- A router's cross carriage runs on two parallel round guides, 106 mm apart. This is one of them; both are the same.
- It spans two 15 mm aluminium uprights whose inner faces are 406 mm apart. Each has a 20 mm H7 socket, 5 mm deep, and can be drilled through from outside. The guide also helps to hold the uprights at their distance, within 0.05 mm.
- A recirculating ball bush, 20 mm bore and 80 mm long, travels 301 mm along it. At both ends a rubber ring with a 19.5 mm bore grips it as a stop.
- Cutting load: 100 N fore and aft at the cutter, 220 mm below the upper guide, puts 100 x 220/106 = 208 N on the lower one. Any bending shows in the work.
- Dust and chips, wiped and oiled weekly, ten years of use.
- 1,600 a year.

Balls run directly on this part, so it needs a hard, ground surface. I buy hardened and chromed 20 mm shafting to h6 and work only on its ends: cut and faced to 416 mm, which is the 406 mm span plus two sockets, chamfered 0.5 mm, and tapped.

Stiffness governs, not strength. With the carriage in mid-span and the ends free to tilt, 208 N bends the shaft by 208 x 406³/(48 x 206,000 x 7,854) = 0.18 mm. The stress is only 208 x 406/4/785 = 27 N/mm². A 16 mm shaft would bend 2.4 times as far. Even at 20 mm, finishing cuts have to be light.

Each end has an M6 thread, 15 mm deep, on the axis. A screw from outside pulls the end face against the bottom of its socket, so the shaft's length, held to 0.05 mm, sets the uprights' distance there. The thread lies 7 mm under the surface, in the core, away from the hardened skin.

The part in OpenSCAD (millimetres):

```openscad
// X shaft.

$fn = 96;

SOCKET = 5;  // depth of the shafts' seats
SPAN = 406;  // between the uprights
X_SHAFT_D = 20;
X_SHAFT_L = SPAN + 2 * SOCKET;
M = 6;       // thread at both ends
PITCH = 1;
CORE = 5;
CHAMFER = 0.5;
eps = 0.01;

module bore(d, depth) {
    translate([0, 0, -depth])
        cylinder(d = d, h = depth + eps);
}

// A blind hole that ends in the drill's point.
module drilled(d, depth) {
    rotate_extrude()
        polygon([
            [0, -depth - 0.3 * d],
            [d / 2, -depth],
            [d / 2, eps],
            [0, eps]
        ]);
}

module tapped(m, depth) {
    drilled(CORE, depth + 2 * PITCH);
    bore(m, depth);
}

module chamfered_rod(d, length, c) {
    rotate_extrude()
        polygon([
            [0, 0],
            [d / 2 - c, 0],
            [d / 2, c],
            [d / 2, length - c],
            [d / 2 - c, length],
            [0, length]
        ]);
}

// Hardened and chromed shafting, h6, for ball bushes; tapped at its foot.
module guide_shaft(d, length, m) {
    difference() {
        chamfered_rod(d, length, CHAMFER);
        rotate([180, 0, 0])
            tapped(m, 2.5 * m);
    }
}

difference() {
    guide_shaft(X_SHAFT_D, X_SHAFT_L, M);
    translate([0, 0, X_SHAFT_L])
        tapped(M, 15);
}
```
